Please design the fixed axle on which a conveyor's idler pulley turns. Each conveyor has two and we build 120 conveyors, so 240 a year. Distances are in mm outward from the side of the block that holds the axle.

- **Block:** a 6 mm bore, 16 deep. An M4 set screw meets the axle from below, 7 inside the face.
- **Washer:** 6.4 × 11, 1.6 thick, against the block.
- **Bearings:** two of 8 × 19 × 6 side by side, from 1.6 to 13.6. Their inner rings, 11.5 across, stand still and must slide on by hand.
- **Pulley:** already holds the bearings and a circlip with an opening of 11.8. The axle goes in last, from outside, and must keep the bearings on. The pulley's outer face is at 15.5, and the axle should not stand out of it.

The belt pulls steadily with 40 N at 8.5. Dry room, 15 to 35 °C.

Turned from stainless 303, which cuts freely and needs no plating on its ground seats.

The bearing seat is 7.99 mm, so the 8 mm inner rings slide on. They may be loose because they stand still under a steady pull. The seat is 12.1 mm long for 12 mm of bearings, so the axle's head never squeezes them.

That head is 10 mm across and 1.2 mm thick. It passes through the circlip, holds the inner ring and stays clear of the turning outer ring. It ends at 14.9 mm, inside the pulley's face.

The 5.98 mm spigot is 14 mm long inside the block, and its shoulder bears on the washer. The weakest place is the grinding relief at that shoulder, 5.58 mm across: 40 × 7.9 / (π × 5.58³/32) = 19 MPa. The axle does not turn, so this stress does not alternate.

A flat 0.5 mm deep takes the set screw. Any burr stays below the round, and the axle still pulls out.

CAD program (FreeCAD, mm):

```python
"""Idler axle. Along z outward from the side of the block, with -y down: spigot with a flat, seat for two 698 bearings, and a head that keeps them on."""

import math

import FreeCAD as App
import Part
from FreeCAD import Vector

SMALL_WASHER = (6.4, 11, 1.6)
BEARING_698 = (8, 11.5, 19, 6)
SLIP = 0.02
RUNNING = 0.1
GRINDING_RELIEF = (1, 0.2)  # width and depth

SHAFT_EDGE = 0.4
FLAT = 0.5
IDLER_SEAT_L = 2 * BEARING_698[3]
AXLE_D, AXLE_HEAD_D, AXLE_HEAD_T, AXLE_EDGE = BEARING_698[0] - SLIP / 2, 10, 1.2, 0.5  # g6: the inner rings stand still, and slide on
AXLE_SEAT = (SMALL_WASHER[2], SMALL_WASHER[2] + IDLER_SEAT_L + RUNNING)
AXLE_END = AXLE_SEAT[1] + AXLE_HEAD_T
SPIGOT_D = 6
SPIGOT_L = 14
SPIGOT_SCREW = 7
SPIGOT_FLAT_L = 5


def ground_seat(d, end, shoulder, edge):
    """Half section (radius, z) of a seat from its chamfered end to the relief at its shoulder."""
    width, depth = GRINDING_RELIEF
    relief = shoulder + math.copysign(width, end - shoulder)
    return [
        (d / 2 - edge, end),
        (d / 2, end + math.copysign(edge, shoulder - end)),
        (d / 2, relief),
        (d / 2 - depth, relief),
        (d / 2 - depth, shoulder),
    ]


spigot = ground_seat(SPIGOT_D - SLIP, -SPIGOT_L, AXLE_SEAT[0], AXLE_EDGE)
seat = ground_seat(AXLE_D, *AXLE_SEAT, SHAFT_EDGE)
head = [
    (AXLE_HEAD_D / 2, AXLE_SEAT[1]),
    (AXLE_HEAD_D / 2, AXLE_END - AXLE_EDGE),
    (AXLE_HEAD_D / 2 - AXLE_EDGE, AXLE_END),
]
section = [(0, -SPIGOT_L), *spigot, *seat, *head, (0, AXLE_END), (0, -SPIGOT_L)]
profile = Part.Face(Part.makePolygon([Vector(r, 0, z) for r, z in section]))
axle = profile.revolve(Vector(0, 0, 0), Vector(0, 0, 1), 360)

flat = Part.makeBox(
    SPIGOT_D,
    SPIGOT_D / 2 + FLAT,
    SPIGOT_FLAT_L,
    Vector(-SPIGOT_D / 2, -SPIGOT_D, -SPIGOT_SCREW - SPIGOT_FLAT_L / 2),
)

result = axle.cut(flat)
Part.show(result)
```
